A key duplicating machine throws brass chips from its cutter. A shield on the hood's roof must cover the cutter from above and in front, while the operator watches the cut through it.

Positions are right of the cutter's left face, behind the spindle axis and above the roof's surface.

- Cutter: 57.15 mm diameter, 6.35 mm wide, axis 54.5 mm below the roof.
- Roof: flat from 4 mm in front of the axis to 47 mm behind it.
- Fixing: two M5 screws, 6 mm left and 31 mm right, both 38 mm behind.
- Oil cup, which must stay reachable: lid 11 mm in diameter, 28 mm right, on the axis.
- A hand-turned wing nut works below, 49 mm in front, its top 10.5 mm below the roof. Fingers need at least 20 mm above its middle.

Chips, oil and an occasional knock; 400 a year.

The cut must stay visible, and the shield will be knocked, so I use clear polycarbonate: 2 mm sheet, cut to outline and bent hot along one line. Acrylic would be as clear but cracks more easily.

The flat part is 65 mm wide and 58 mm deep, and ends with the roof's flat at the rear. It reaches 22 mm to the left of the cutter and well past it on the right. Two 5.5 mm holes take the screws, and a 15 mm hole leaves 2 mm around the oil cup's lid.

In front an 80 mm lip reaches about 61 mm beyond the cutter's edge. Kept flat, it would leave only 10.5 mm over the wing nut. I bend it up by 22 degrees, which puts it 25 mm above the nut's middle. The bend has a 10 mm inside radius, five times the thickness, so the sheet does not thin or craze there.

The lip needs this length to cover the cut in front. Its edge is 61 mm in front of the cut and 85 mm above it, which covers eyes 500 mm above the cut out to about 350 mm in front. A 36 mm lip would end 20 mm in front of the cut and 69 mm above it, and such eyes more than about 150 mm in front would look past it, open to chips. Chips thrown lower still pass under it, so the operator needs safety glasses.

The part in CadQuery (millimetres):

```python
"""Shield. The cutter's left face is at x = 214, the spindle axis at y = 93 and the roof's surface at z = 0."""

import math

import cadquery as cq

SPACING = 93
STYLUS_X = 121
CUTTER_X = STYLUS_X + SPACING
SPINDLE_Y = 93
OIL_X = CUTTER_X + 28
SHIELD_X, SHIELD_Y, SHIELD_T, SHIELD_R, SHIELD_ANGLE, SHIELD_LIP = (192, 257), (82, 140), 2, 10, 22, 80
SHIELD_SCREWS, OIL_HOLE = [(x, 131) for x in (208, 245)], 16

y0, y1 = SHIELD_Y


def bend(r, angle, lip=0):
    """Point (y, z) at radius r and angle round the bend, then lip further along the tangent."""
    a = math.radians(angle)
    return (
        y0 - r * math.sin(a) - lip * math.cos(a),
        SHIELD_T + SHIELD_R - r * math.cos(a) + lip * math.sin(a),
    )


inner, outer = SHIELD_R, SHIELD_R + SHIELD_T

result = (
    cq.Workplane("YZ", origin=(SHIELD_X[0], 0, 0))
    .moveTo(y1, 0)
    .lineTo(y0, 0)
    .threePointArc(bend(outer, SHIELD_ANGLE / 2), bend(outer, SHIELD_ANGLE))
    .lineTo(*bend(outer, SHIELD_ANGLE, SHIELD_LIP))
    .lineTo(*bend(inner, SHIELD_ANGLE, SHIELD_LIP))
    .lineTo(*bend(inner, SHIELD_ANGLE))
    .threePointArc(bend(inner, SHIELD_ANGLE / 2), (y0, SHIELD_T))
    .lineTo(y1, SHIELD_T)
    .close()
    .extrude(SHIELD_X[1] - SHIELD_X[0])
    .copyWorkplane(cq.Workplane("XY"))
    .pushPoints([(OIL_X, SPINDLE_Y)])
    .circle((OIL_HOLE - 1) / 2)
    .cutBlind(SHIELD_T)
    .copyWorkplane(cq.Workplane("XY"))
    .pushPoints(SHIELD_SCREWS)
    .circle(5.5 / 2)
    .cutBlind(SHIELD_T)
)
```
